- 47.5 million a year, for a backplane header pressed into its board without solder.
- Job: carry 1.5 A from a card's socket to a plated hole, adding at most 10 mΩ.
- Datum: floor of the housing's pocket, plus toward the board.
- Pocket: 1.25 x 0.55 mm, 0.65 deep. Below it, down to -1.80, a passage 0.60 x 0.55 narrowing to 0.57 x 0.52, crossed by a slot 0.80 x 0.38 with a 0.1 mm funnel. Long sides lie along the row. Entry is from the plus side.
- Housing's card face: -2.00. The press tool, slotted 0.55 to 0.6 mm along the row, must meet the pin before this face.
- Socket: grips faces 0.4 mm apart on a post 0.5 wide; tip at -7.25; 2.5 mm of straight wipe.
- Board: face at +0.95, 1.6 to 3.2 thick, holes 0.55 to 0.65 mm. Nothing past +5.45.
- Next pins: 2.00 mm away, 0.8 mm clear.
- Must resist 4.9 N toward plus in the housing.
- -55 to +125 °C.

The hole varies by 0.10 mm, so the tail has to spring. It is an eye 0.76 mm wide with a 0.32 mm opening, which still keeps about 0.09 mm in the smallest hole. R0.15 edges bring its solid ends to 0.53 mm across corners, so they enter that hole.

Phosphor bronze strip, 0.4 mm thick and spring hard, gives the legs their spring and the post its thickness. At this volume it is stamped and coined on a carrier, then plated: gold on the post, tin on the tail. Resistance from tip to eye is about 5.6 mΩ.

The shank fills the 0.80 mm slot, and two pairs of barbs, 0.86 and 0.90 mm wide, hold it; the retention is to be tested. Its end stands at -2.05, so the tool lands on metal. An estimated 34 N loads that step to 340 to 425 MPa, its weak spot. The 1.1 mm shoulder stops in the pocket, 0.1 mm short of the board and 0.9 mm from the next pin.

The part in FreeCAD (millimetres):

```python
"""Pin. Along z, with the shoulder's seat at 0: post, barbed shank, shoulder, neck, eye, lead."""

import FreeCAD as App
import Part
from FreeCAD import Vector

HEIGHT = 13.45              # from the wall rims to the ribs that seat on the backplane
FLOOR = 2.95                # from the backplane to the face that stops the receptacle
POST_REACH = 8.2            # first mating level, from the backplane
TAIL_REACH = 3.7
CHANNEL_DEPTH = 0.3
POCKET_DEPTH = 0.65         # its floor backs the pin's shoulder
SLOT_L = 0.8
STRIP = 0.4                 # spring temper
POST_W, POST_R = 0.5, 0.08  # 0.5 x 0.4 with coined edges, for the sockets of IEC 61076-4-101
TIP_W, TIP_T, TIP_R = 0.2, 0.16, 0.05  # both tips are coined to a taper on all four sides
POST_TAPER, TAIL_TAPER = 0.8, 0.6
SHANK_W = SLOT_L
STEP_PROUD = 0.05           # the press-in tool meets the step from post to shank before it meets the floor
BARBS = ((-1.2, 0.86), (-0.5, 0.9))  # crest from the seat, width: the second bites beyond the first one's track
BARB_RAMP, BARB_BACK = 0.3, 0.05
SHOULDER_W, SHOULDER_H, SHOULDER_R = 1.1, 0.85, 0.15  # stays 0.1 clear of the board, and over 0.8 of the next pin (IEC 61076-4-101)
NECK_W, NECK_L = 0.44, 0.2  # the lead beyond the eye is as wide
SWELL_W, SWELL_L = 0.76, 1.9
EDGE_R = 0.15               # coined, so that the legs slide on the barrel; the smallest hole then takes a width of 0.53
EYE_W, EYE_L, EYE_R = 0.32, 1.7, 0.06  # the legs are 0.44 together and the solid ends 0.5 wide
FLOOR_Z = HEIGHT - FLOOR
CHANNEL_Z = HEIGHT - CHANNEL_DEPTH
SEAT_Z = CHANNEL_Z - POCKET_DEPTH
POST_END = HEIGHT - POST_REACH - SEAT_Z
TAIL_END = HEIGHT + TAIL_REACH - SEAT_Z
STEP = FLOOR_Z - STEP_PROUD - SEAT_Z
EYE_AT = SHOULDER_H + NECK_L + SWELL_L / 2


def line(*points):
    return Part.LineSegment(*[Vector(0, y, z) for y, z in points]).toShape()


def arc(*points):
    return Part.Arc(*[Vector(0, y, z) for y, z in points]).toShape()


def slab(wire, thickness):
    """An outline in the YZ plane, extruded half the thickness to each side."""
    face = Part.Face(wire).translated(Vector(-thickness / 2, 0, 0))
    return face.extrude(Vector(thickness, 0, 0))


def eye_opening():
    """The eye in the flat, along y: two arcs between round ends."""
    ends = (EYE_AT - EYE_L / 2 + EYE_R, EYE_AT + EYE_L / 2 - EYE_R)
    return Part.Wire([
        arc((EYE_R, ends[0]), (EYE_W / 2, EYE_AT), (EYE_R, ends[1])),
        arc((EYE_R, ends[1]), (0, ends[1] + EYE_R), (-EYE_R, ends[1])),
        arc((-EYE_R, ends[1]), (-EYE_W / 2, EYE_AT), (-EYE_R, ends[0])),
        arc((-EYE_R, ends[0]), (0, ends[0] - EYE_R), (EYE_R, ends[0])),
    ])


def rounded_rect(length, width, radius, z):
    x, y = length / 2 - radius, width / 2 - radius
    corners = [
        Part.makeCircle(radius, Vector(cx, cy, z), Vector(0, 0, 1), start, start + 90)
        for cx, cy, start in ((x, y, 0), (-x, y, 90), (-x, -y, 180), (x, -y, 270))
    ]
    edges = []
    for corner, following in zip(corners, corners[1:] + corners[:1]):
        edges += [corner, Part.makeLine(corner.Vertexes[-1].Point, following.Vertexes[0].Point)]
    return Part.Wire(edges)


barbs = [point for crest, width in BARBS
         for point in ((SHANK_W / 2, crest - BARB_RAMP), (width / 2, crest), (SHANK_W / 2, crest + BARB_BACK))]
lead_end, post_end = TAIL_END - TAIL_TAPER, POST_END + POST_TAPER
swell_start, swell_end = EYE_AT - SWELL_L / 2, EYE_AT + SWELL_L / 2

# Tail, with its edges coined round
tail = slab(Part.Wire([
    line((-NECK_W / 2, SHOULDER_H), (NECK_W / 2, SHOULDER_H)),
    line((NECK_W / 2, SHOULDER_H), (NECK_W / 2, swell_start)),
    arc((NECK_W / 2, swell_start), (SWELL_W / 2, EYE_AT), (NECK_W / 2, swell_end)),
    line((NECK_W / 2, swell_end), (NECK_W / 2, lead_end)),
    line((NECK_W / 2, lead_end), (-NECK_W / 2, lead_end)),
    line((-NECK_W / 2, lead_end), (-NECK_W / 2, swell_end)),
    arc((-NECK_W / 2, swell_end), (-SWELL_W / 2, EYE_AT), (-NECK_W / 2, swell_start)),
    line((-NECK_W / 2, swell_start), (-NECK_W / 2, SHOULDER_H)),
]), STRIP)
tail = tail.makeFillet(EDGE_R, [edge for edge in tail.Edges if edge.BoundBox.ZLength > NECK_L / 2])

# Shank and shoulder
side = [(SHANK_W / 2, STEP), *barbs, (SHANK_W / 2, 0), (SHOULDER_W / 2, 0), (SHOULDER_W / 2, SHOULDER_H)]
outline = side + [(-y, z) for y, z in reversed(side)]
shank = slab(Part.makePolygon([Vector(0, y, z) for y, z in outline + outline[:1]]), STRIP)
shank = shank.makeFillet(SHOULDER_R, [
    edge for edge in shank.Edges
    if edge.BoundBox.XLength > STRIP / 2 and edge.BoundBox.ZMin > SHOULDER_H / 2
])

# Post
post = Part.Face(rounded_rect(STRIP, POST_W, POST_R, post_end)).extrude(Vector(0, 0, STEP - post_end))

# Tips
tips = [
    Part.makeLoft([rounded_rect(STRIP, width, radius, root), rounded_rect(TIP_T, TIP_W, TIP_R, tip)], True)
    for root, tip, width, radius in ((post_end, POST_END, POST_W, POST_R), (lead_end, TAIL_END, NECK_W, EDGE_R))
]

pin = tail.fuse([shank, post, *tips])

result = pin.cut(slab(eye_opening(), 2 * STRIP)).removeSplitter()
Part.show(result)
```
